This end piece joins a servo motor to its machine and holds the front shaft bearing; z runs from the mounting face toward the load. The machine has four M5 screws on a 70 mm circle, a recess for a 50 h7 pilot 3 mm high and a 35 mm opening beyond; behind, a 60 mm square frame with a 55 mm bore meets the part at z = -11.5, pulled up by four M3 screws at x ±16.8, y ±26.8 that reach 8 mm in, and winding resin 50.7 mm across starts at z = -13.8. The bearing, 32 mm across, lies from z = -1.5 to -10.5 and brings 273 N radially and 160 N axially, a ring 21.2 mm across turns just ahead of it, an optional 24 x 6 mm lip seal needs a seat, and 20,000 a year must keep out water jets, at the shaft only with that seal fitted.

The part needs a flange, a bearing boss and a sealed joint in one piece, with hollows between them. At 20,000 a year that suits a die-casting in A380, turned from both sides so that pilot, bearing seat and rear spigot run true.

The ears are 6 mm thick. Behind the pilot the casting is cored out round a 38.5 mm boss, which leaves a 5 mm floor, and six ribs about 2 mm thick tie boss to rim. The bearing sits against a shoulder in front and a circlip groove behind, so thrust is held both ways. A second groove takes an O-ring that stops the outer ring creeping when the aluminium is warm.

The 23 mm throat clears the turning ring. A collar 6.5 mm high carries the seal seat and fits the 35 mm opening. Without the lip seal, water jets can reach the bearing through the throat, so a motor that will be hosed down needs it. The rear spigot has a groove for a 1 mm O-ring and a 51.4 mm bore that passes round the resin.

CAD program (build123d, mm):

```python
"""Front shield."""

import math
from functools import cache
from build123d import *

BODY = 60
NOTCH = 10                      # corner notch that clears the mounting screws
NOTCH_R, EDGE_R = 4.5, 2
DRAFT = 1
CORE_DRAFT = 2
STOCK = 0.5                     # left on castings for machining
CAST_R, ROOT_R = 1, 0.6         # inside corners of castings, roots of their ribs
LEAD_IN = 0.3
FLANGE_D, EAR_T, SHIELD_L = 80, 6, 11.5
BOLT_CIRCLE, BOLT_HOLE = 70, 5.5
PILOT_D, PILOT_H = 50, 3
COLLAR_D, COLLAR_H = 27, 6.5
SEAL_D, SEAL_W = 24, 6          # seat for an optional DIN 3760 lip seal 14 x 24 x 6
THROAT_D, RELIEF_D = 23, 28
FRONT_BOSS_D, FRONT_BOSS_Z = 38.5, -13.3
POCKET_Z, RIB_T, RIB_Z, RIBS = -2, 2, -9, 6
CIRCLIP_GROOVE_D = 33.7
CIRCLIP_GROOVE_W = 1.3
CREEP_GROOVE_DEPTH = 1.25
CREEP_GROOVE_W = 2
BORE_D = 55
SPIGOT_D, SPIGOT_BORE, SPIGOT_L = BORE_D - 0.04, 51.4, 3.5
GROOVE_D, GROOVE_W, GROOVE_FROM = 53.4, 1.4, 1
TIE_AT = (16.8, 26.8)
TIE_GROOVE_R, GROOVE_EDGE_R = 3.1, 1.2
FRAME_Z = -SHIELD_L
FRONT_BEARING = (15, 32, 9)
FRONT_BEARING_Z = -1.5
FRONT_CREEP_Z = FRONT_BEARING_Z - FRONT_BEARING[2] / 2
SEAT_TIGHT = 0.015              # N6 seat of the fixed outer ring
TIE_TAP = 8.8


def slope(length, angle):
    return length * math.tan(math.radians(angle))


def corners(x, y):
    return [(sx * x, sy * y) for sx in (1, -1) for sy in (1, -1)]


def half_section(*points):
    """Sketch of (radius, z) points, to be revolved about z; a third number rounds that corner."""
    with BuildSketch(Plane.XZ) as section:
        Polygon(*[p[:2] for p in points], align=None)
        for r, z, corner in (p for p in points if len(p) == 3):
            fillet(section.vertices().sort_by_distance((r, z, 0))[0], corner)
    return section.sketch


def sleeve(bore, outside, z0, z1):
    return half_section((bore / 2, z0), (outside / 2, z0), (outside / 2, z1), (bore / 2, z1))


def near(sketch, points):
    """The sketch's corners at these points, and at their mirror images in both axes."""
    return [v for v in sketch.vertices() if any(math.dist((abs(v.X), abs(v.Y)), p) < 0.01 for p in points)]


def body_section(z, grooved=False):
    """The notched square; grooved, it also clears the heads of the tie screws."""
    half, inner = BODY / 2, BODY / 2 - NOTCH
    wall, floor = TIE_AT[0] - TIE_GROOVE_R, TIE_AT[1] - TIE_GROOVE_R
    with BuildSketch(Plane.XY.offset(z)) as section:
        Rectangle(BODY, BODY)
        with Locations(corners(half, half)):
            Rectangle(2 * NOTCH, 2 * NOTCH, mode=Mode.SUBTRACT)
        fillet(near(section, [(inner, inner)]), NOTCH_R)
        if grooved:
            with Locations(corners(half, half)):
                Rectangle(2 * (half - wall), 2 * (half - floor), mode=Mode.SUBTRACT)
            fillet(near(section, [(wall, floor)]), TIE_GROOVE_R)
            shoulders = [v for v in section.vertices() if abs(abs(v.Y) - floor) < 0.01 and abs(v.X) > inner - 0.01]
            fillet(near(section, [(wall, half)]) + shoulders, GROOVE_EDGE_R)
        fillet(near(section, [(inner, half), (half, inner)]), EDGE_R)
    return section.sketch


def spigot_line(face, way):
    """Outline of a spigot from its joint face to its end: O-ring groove and lead-in."""
    r, g = SPIGOT_D / 2, GROOVE_D / 2
    steps = [(r, 0), (r, GROOVE_FROM), (g, GROOVE_FROM), (g, GROOVE_FROM + GROOVE_W), (r, GROOVE_FROM + GROOVE_W),
             (r, SPIGOT_L - LEAD_IN), (r - LEAD_IN, SPIGOT_L)]
    return [(radius, face + way * along) for radius, along in steps]


def spigot_cut(face, way):
    """What the lathe takes off a joint face and its spigot."""
    inside, end = SPIGOT_BORE / 2 - 1, face + way * SPIGOT_L
    return half_section((FLANGE_D, face), *spigot_line(face, way), (inside, end), (inside, end + way), (FLANGE_D, end + way))


def cast_spigot(face, way):
    top, r = face + way * (SPIGOT_L + STOCK), BORE_D / 2 + 0.4
    return half_section((0, face - way), (r, face - way), (r - slope(1 + SPIGOT_L + STOCK, DRAFT), top), (0, top))


def stadium(r0, r1, width, angles):
    """Radial slots or ribs with round ends; r0 and r1 are the centres of the ends."""
    with BuildSketch() as slots:
        for angle in angles:
            with PolarLocations((r0 + r1) / 2, 1, angle):
                SlotCenterToCenter(r1 - r0, width)
    return slots.sketch


def creep_groove(bearing, z):
    return sleeve(bearing[1] - 2, bearing[1] + 2 * CREEP_GROOVE_DEPTH, z - CREEP_GROOVE_W / 2, z + CREEP_GROOVE_W / 2)


SHIELD_BORE = [(SEAL_D / 2 + LEAD_IN, COLLAR_H), (SEAL_D / 2, COLLAR_H - LEAD_IN), (SEAL_D / 2, COLLAR_H - SEAL_W), (THROAT_D / 2, COLLAR_H - SEAL_W)]
FRONT_SEAT_R = (FRONT_BEARING[1] - SEAT_TIGHT) / 2
SHIELD_SEAT = [(FRONT_SEAT_R + STOCK, FRONT_BOSS_Z), (FRONT_SEAT_R, FRONT_BOSS_Z + STOCK), (FRONT_SEAT_R, FRONT_BEARING_Z),
               (RELIEF_D / 2, FRONT_BEARING_Z), (RELIEF_D / 2, FRONT_BEARING_Z + STOCK), (THROAT_D / 2, FRONT_BEARING_Z + STOCK)]
CIRCLIP_Z = FRONT_BEARING_Z - FRONT_BEARING[2]


@cache
def shield_casting():
    end = FRAME_Z - SPIGOT_L - STOCK
    with BuildPart() as casting:
        with BuildSketch(Plane.XY.offset(STOCK)):
            Rectangle(BODY, BODY)
            Circle(FLANGE_D / 2, mode=Mode.INTERSECT)
        extrude(amount=-EAR_T - STOCK, taper=DRAFT)
        extrude(body_section(STOCK), amount=-SHIELD_L - 2 * STOCK, taper=DRAFT)
        revolve(cast_spigot(FRAME_Z, -1), Axis.Z)
        with BuildSketch():
            Circle(PILOT_D / 2 + STOCK)
        extrude(amount=PILOT_H, taper=CORE_DRAFT)
        with BuildSketch():
            Circle(COLLAR_D / 2 + slope(PILOT_H, CORE_DRAFT))
        extrude(amount=COLLAR_H, taper=CORE_DRAFT)
        fillet(casting.edges(Select.NEW).sort_by(Axis.Z)[-1], ROOT_R)
        # cored out round the bearing boss, with six ribs
        boss, rim = FRONT_BOSS_D / 2, SPIGOT_BORE / 2
        revolve(half_section((0, end), (rim, end), (rim - slope(POCKET_Z - end, CORE_DRAFT), POCKET_Z, CAST_R),
                             (boss + slope(POCKET_Z - FRONT_BOSS_Z, CORE_DRAFT), POCKET_Z, CAST_R), (boss, FRONT_BOSS_Z), (0, FRONT_BOSS_Z)), Axis.Z, mode=Mode.SUBTRACT)
        ribs = stadium(boss, rim, RIB_T + 0.4, [360 / RIBS * k for k in range(RIBS)])
        extrude(Plane.XY.offset(POCKET_Z) * ribs, amount=RIB_Z - POCKET_Z, taper=CORE_DRAFT)
        fillet(casting.edges(Select.NEW), ROOT_R)
        seal, seat, throat = SEAL_D / 2 - 0.3, FRONT_BEARING[1] / 2 - 0.3, THROAT_D / 2 - STOCK
        floor, shoulder = COLLAR_H - SEAL_W + STOCK, FRONT_BEARING_Z - STOCK
        revolve(half_section((0, COLLAR_H), (seal, COLLAR_H), (seal - 0.3, floor), (throat - 0.15, floor), (throat, shoulder + STOCK),
                             (RELIEF_D / 2 - STOCK, shoulder + STOCK), (RELIEF_D / 2 - 0.4, shoulder), (seat - 0.4, shoulder), (seat, FRONT_BOSS_Z), (0, FRONT_BOSS_Z)), Axis.Z, mode=Mode.SUBTRACT)
    return casting.part


pilot = PILOT_D / 2 - 0.01
with BuildPart() as shield:
    add(shield_casting())
    revolve(half_section((FLANGE_D, 0), (pilot, 0), (pilot, PILOT_H - LEAD_IN), (pilot - LEAD_IN, PILOT_H), (FLANGE_D, PILOT_H)), Axis.Z, mode=Mode.SUBTRACT)
    revolve(spigot_cut(FRAME_Z, -1), Axis.Z, mode=Mode.SUBTRACT)
    revolve(half_section((0, COLLAR_H), *SHIELD_BORE, *SHIELD_SEAT[::-1], (0, FRONT_BOSS_Z)), Axis.Z, mode=Mode.SUBTRACT)
    revolve(sleeve(THROAT_D, CIRCLIP_GROOVE_D, CIRCLIP_Z - CIRCLIP_GROOVE_W, CIRCLIP_Z), Axis.Z, mode=Mode.SUBTRACT)
    revolve(creep_groove(FRONT_BEARING, FRONT_CREEP_Z), Axis.Z, mode=Mode.SUBTRACT)
    with PolarLocations(BOLT_CIRCLE / 2, 4, 45):
        Hole(BOLT_HOLE / 2)
    with BuildSketch(Plane.XY.offset(FRAME_Z)):
        with Locations(corners(*TIE_AT)):
            Circle(3 / 2)
    extrude(amount=TIE_TAP, mode=Mode.SUBTRACT)

result = shield.part
```
